In a windscreen wiper drive, this arm turns with the gearmotor's output shaft and carries the stud on which two pushrods run. Heights are from the front face of the motor's mounting plate.

- Output shaft: serrated 1:3 cone, narrowing to 10.2 mm at height 6, where an M8 thread starts. A nut with a 17.9 mm flange pulls the arm on. The arm must seat at any angle, for timing.
- Three bolt heads stand on a 41 mm radius, up to height 4.5. Pass them with 3 mm or more. Within 28 mm of the shaft the plate is sunk by 2.5 mm.
- Stud: 8 mm tail, riveted over under the arm to a head 11.5 mm across and 1.5 mm thick; 15 mm collar, 50 mm from the shaft, collar seat at height 14. A 22 mm rubber boot slides on the face round it.
- Worst loads, towards or away from the shaft: 1,118 N at height 36.25, or 1,330 N at height 23.5.
- Wet and salty; 50,000 a year.

Bending, not torque, sets the thickness. The 1,118 N acts 31.75 mm above the middle of the hub's plate, which makes 35.5 N m. On a section 25 × 6 mm beside the nut (150 mm³) that is 237 MPa, safe in S355. A 5 mm plate would see 341 MPa, with almost nothing in hand.

The arm is blanked and bent in a progressive die, then zinc plated. It steps up 6.5 mm at 30° soon after the hub. The outer part then runs at height 8, 3.5 mm above the bolt heads, while the hub stays low on the cone. That is the arm's own clearance: the stud's riveted head hangs 1.5 mm lower and passes the bolt heads by 2 mm. As drawn, this misses the 3 mm asked for. The stud's hole must be countersunk from below, at 90° to 11.5 mm across, and a shorter tail riveted flush into it; the clearance is then the arm's 3.5 mm. Even if the section through that hole (93 mm³) took the whole 28.2 N m at the outer part, it would see 303 MPa, still below the yield of S355.

The bored cone is plain, from 11.7 down to 10.2 mm over 4.5 mm, and the nut draws the shaft's teeth into it at whatever angle the timing needs. The last 1.5 mm is straight, so the nut meets the arm before the end of the cone.

The round outer end, 25 mm across, gives the boot a full face.

CAD program (FreeCAD, mm):

```python
"""Crank. Its z = 0 is the hub's rear face, 1.5 mm above the front face of the motor's mounting plate."""

from math import radians, tan

import FreeCAD as App
import Part
from FreeCAD import Vector

CONE_TAPER = 1 / 3
CRANK_R = 50
CRANK_T = 6
CRANK_W = 25
CRANK_HEEL = 12
CRANK_BORE, CRANK_CONE = 10.2, 4.5  # a plain cone: the nut draws the motor's teeth into it at any angle
CRANK_MOUTH = CRANK_BORE + CRANK_CONE * CONE_TAPER
JOGGLE_START, JOGGLE_STEP, JOGGLE_ANGLE = 15, 6.5, 30  # a step in a plate; its inside radii equal the thickness
STUD_TAIL_D = 8
RIVET_PLAY = 0.1


def joggle_plate(start, step, angle, thickness, length, width):
    """A plate stepped upwards, with its rear face on z = 0 at the hub."""
    lean = tan(radians(angle / 2))
    first = start + 1.5 * thickness * lean
    second, shift = first + step / tan(radians(angle)), thickness / 2 * lean
    under, over = 2 * thickness, thickness
    corners = [
        (-20, 0, 0),
        (first + shift, 0, under),
        (second + shift, step, over),
        (length, step, 0),
        (length, step + thickness, 0),
        (second - shift, step + thickness, under),
        (first - shift, thickness, over),
        (-20, thickness, 0),
    ]
    points = [Vector(x, -width / 2, z) for x, z, _ in corners]
    plate = Part.Face(Part.makePolygon(points + points[:1])).extrude(Vector(0, width, 0))
    for x, z, radius in corners:
        if radius:
            middle = Vector(x, 0, z)
            edge = min(plate.Edges, key=lambda e: e.CenterOfMass.distanceToPoint(middle))
            plate = plate.makeFillet(radius, [edge])
    return plate


def crank_outline(height, radius=CRANK_R):
    """The crank seen from above, with its two holes, as a prism."""
    heel_right = Vector(-CRANK_HEEL, -CRANK_W / 2, -height)
    tip_right = Vector(radius, -CRANK_W / 2, -height)
    tip = Vector(radius + CRANK_W / 2, 0, -height)
    tip_left = Vector(radius, CRANK_W / 2, -height)
    heel_left = Vector(-CRANK_HEEL, CRANK_W / 2, -height)
    wire = Part.Wire([
        Part.LineSegment(heel_right, tip_right).toShape(),
        Part.Arc(tip_right, tip, tip_left).toShape(),
        Part.LineSegment(tip_left, heel_left).toShape(),
        Part.LineSegment(heel_left, heel_right).toShape(),
    ])
    outline = Part.Face(wire).extrude(Vector(0, 0, 2 * height))
    # the two upright edges at the heel
    heel_edges = [e for e in outline.Edges if e.CenterOfMass.x < 0 and abs(e.CenterOfMass.z) < 0.001]
    outline = outline.makeFillet(3, heel_edges)
    bore = Part.makeCylinder(CRANK_BORE / 2, 2 * height, Vector(0, 0, -height))
    stud_hole = Part.makeCylinder((STUD_TAIL_D + RIVET_PLAY) / 2, 2 * height, Vector(radius, 0, -height))
    return outline.cut(bore).cut(stud_hole)


cone = Part.makeCone(CRANK_MOUTH / 2, CRANK_BORE / 2, CRANK_CONE)

crank = (
    joggle_plate(JOGGLE_START, JOGGLE_STEP, JOGGLE_ANGLE, CRANK_T, CRANK_R + CRANK_W, 2 * CRANK_W)
    .common(crank_outline(CRANK_W))
    .cut(cone)
    .removeSplitter()
)

result = crank
Part.show(result)
```
